- Two jobs at the back of an air piston: hold the piston on its rod, and shut off the exhaust so that trapped air brakes the return.
- Datum: the piston's rear face, rearwards positive.
- Rod: a stud M10 x 1.25, threaded from 1.5 to 14 mm.
- Piston: a flat face with a 12.6 mm opening, to be clamped with 9 kN (18 N m). Air adds a pull of 1,056 N.
- Bumper: rubber, 3 mm thick, 17 mm hole, to be kept against the piston.
- Cap: a lip seal for a 20 mm shaft, free lip 19.2 mm, in a 21 mm throat. At the end of the stroke the lip is at 6.5 mm and the pocket's floor at 32 mm.
- At least 16 mm of braking.
- Tools reach it from the rear only; the sealing surface must stay unmarked.
- 8,000 a year.

Spanner flats would spoil the sealing surface, so the tool goes inside: a socket for a 10 mm hexagon key, 6 mm deep, broached in the rear end.

Thread and socket share the length. The M10 x 1.25 thread is full to 14 mm, as far as the stud reaches, and the drill stops at 19.2 mm. The socket's pilot hole ends at 21.4 mm, which leaves a 2.2 mm wall between them. With 28 mm in all, the nose stays 4 mm off the pocket's floor.

The body is 20 mm and tapers to 17 mm over the last 3 mm to enter the lip gently. Full diameter up to 25 mm gives 18.5 mm of braking.

A 17 mm neck, 3 mm long, catches the bumper behind the wider body. The neck's end clamps the piston on about 102 mm², at (9,000 + 1,056) / 102 = 99 N/mm² at most. Aluminium 6061-T6 is enough for that. The spear is turned and tapped from bar.

CAD program (FreeCAD, mm):

```python
"""Cushion spear. It is the piston's nut too, tightened to 18 N m."""

import math

import FreeCAD as App
import Part
from FreeCAD import Vector

FINE_PITCH = 1.25
TAP_LEAD = 2.5  # pitches by which a tap's tip goes past the full thread
BUMPER_THICK = 3
NECK = 17
PLUNGER = 20
PLUNGER_LENGTH = 28
PLUNGER_NOSE = (17, 3)
SPEAR_KEY, SPEAR_SOCKET, SPEAR_THREAD, SPEAR_DRILLED = 10.1, 6, 14, 19.2
SPEAR_TAPPED = SPEAR_THREAD + TAP_LEAD * FINE_PITCH
STUD = 10
BREAK = 0.3  # edge break
PILOT_OVER, CHIP_ROOM = 0.05, 0.6  # the pilot hole of a broached socket


def disc(d, z0, z1):
    """A round step on the axis, from z0 up to z1."""
    return Part.makeCylinder(d / 2, z1 - z0, Vector(0, 0, z0))


def cone(d0, z0, d1, z1):
    """A taper on the axis, from z0 up to z1."""
    return Part.makeCone(d0 / 2, d1 / 2, z1 - z0, Vector(0, 0, z0))


def plunger():
    """The outside of the spear; z = 0 bears on the piston, and the neck holds the bumper."""
    body = disc(NECK, 0, BUMPER_THICK)
    body = body.fuse(disc(PLUNGER, BUMPER_THICK, PLUNGER_LENGTH - PLUNGER_NOSE[1]))
    body = body.fuse(cone(PLUNGER, PLUNGER_LENGTH - PLUNGER_NOSE[1], PLUNGER_NOSE[0], PLUNGER_LENGTH))
    return body.removeSplitter()


spear = plunger()
spear = spear.cut(disc(STUD, 0, SPEAR_TAPPED))
spear = spear.cut(disc(STUD - FINE_PITCH, 0, SPEAR_DRILLED))
spear = spear.cut(cone(STUD + 2 * BREAK, 0, STUD, BREAK))

corner = SPEAR_KEY / 2 / math.cos(math.pi / 6)
points = [
    Vector(corner * math.cos(i * math.pi / 3), corner * math.sin(i * math.pi / 3), PLUNGER_LENGTH)
    for i in range(6)
]
hexagon = Part.Face(Part.makePolygon(points + points[:1]))
spear = spear.cut(hexagon.extrude(Vector(0, 0, -SPEAR_SOCKET)))
spear = spear.cut(disc(SPEAR_KEY + PILOT_OVER, PLUNGER_LENGTH - SPEAR_SOCKET - CHIP_ROOM, PLUNGER_LENGTH))

result = spear.removeSplitter()
Part.show(result)
```
